The battery pack of a buoy is lowered a metre down a tube, and this is its bottom plate. Twelve cell sticks stand above it on cushions, in a tray that lies on the plate.

From the tube's axis: the bore is 142 mm, narrowing to 140.5 mm at the mouth. A square conduit, 8 by 8 mm, runs down the wall at 0 degrees, with its inner face at radius 62.9 mm. The pack has to slide along it without turning. Three rods, 10 mm in diameter with M5 threads in their ends, stand on the plate at radius 27 mm, at 60, 180 and 300 degrees. Below lies a rubber ring, 139 by 120 mm and 8 mm thick.

The cushions press down with 38 N under each stick, nine of them at radius 52 mm. In a mooring snatch the plate lifts off its rubber and hangs on the rods alone. It stays dry. We build 20 packs a year.

Hanging on the rods is the hard case. Nine outer sticks press with 342 N, 25 mm outside the rods' circle. Spread over that circle's 170 mm, this bends a 3 mm plate to about 34 MPa on average, and to more close to the rods. 5052-H32 yields near 190 MPa, so 3 mm is stiff and strong enough, and it is light.

The shape is flat, so it is laser-cut and deburred.

Its diameter is 139 mm, which leaves 0.75 mm a side at the tube's mouth and 1.5 mm further down. The rubber ring supports it right out to the edge.

A keyway 9.4 mm wide opens at the rim and clears the conduit by 0.7 mm on each of three sides. That guides the pack down the tube. Its inner corners are rounded by only 1 mm, which the conduit's square corners pass with 0.58 mm to spare. Rounds of 2 mm would leave them 0.16 mm, less than a plastic profile may vary, and they could rub there. The pack's other keyed parts slide along the same conduit, so rounds of 1 mm are asked of their designers too.

Three 5.5 mm holes pass the M5 screws into the rods. The screw heads hang inside the rubber ring's opening, where 5 mm of head has 8 mm of height.

CAD program (FreeCAD, mm):

```python
"""Pack base."""

import math
import FreeCAD as App
import Part
from FreeCAD import Vector

TUBE_ID = 142
M5_CLEAR = 5.5
PACK_D = 139
PACK_ROD_R = 27
BASE_T = 3
CONDUIT_W = 8
KEY_PLAY = 0.7
KEY_ROUND = 1  # the conduit's square corners pass it with 0.58 to spare
CONDUIT_R = math.sqrt((TUBE_ID / 2) ** 2 - (CONDUIT_W / 2) ** 2) - CONDUIT_W / 2


def polar(r, turn):
    return r * math.cos(math.radians(turn)), r * math.sin(math.radians(turn))


def circle_of(r, count, start=0):
    return [polar(r, start + 360 * k / count) for k in range(count)]


PACK_RODS = circle_of(PACK_ROD_R, 3, 60)


def pack_disc(d, t, *holes):
    """A disc with its keyway on +x for the conduit; each kind of hole is given by its places and its size."""
    disc = Part.makeCylinder(d / 2, t)
    length, width = 2 * (CONDUIT_W + KEY_PLAY), CONDUIT_W + 2 * KEY_PLAY
    key = Part.makeBox(length, width, t, Vector(CONDUIT_R + CONDUIT_W / 2 - length / 2, -width / 2, 0))
    key = key.makeFillet(KEY_ROUND, [e for e in key.Edges if e.BoundBox.ZLength > t / 2])
    cuts = [key]
    for places, size in holes:
        for x, y in places:
            cuts.append(Part.makeCylinder(size / 2, t, Vector(x, y, 0)))
    return disc.cut(cuts)


ROD_HOLES = (PACK_RODS, M5_CLEAR)

result = pack_disc(PACK_D, BASE_T, ROD_HOLES)
Part.show(result)
```
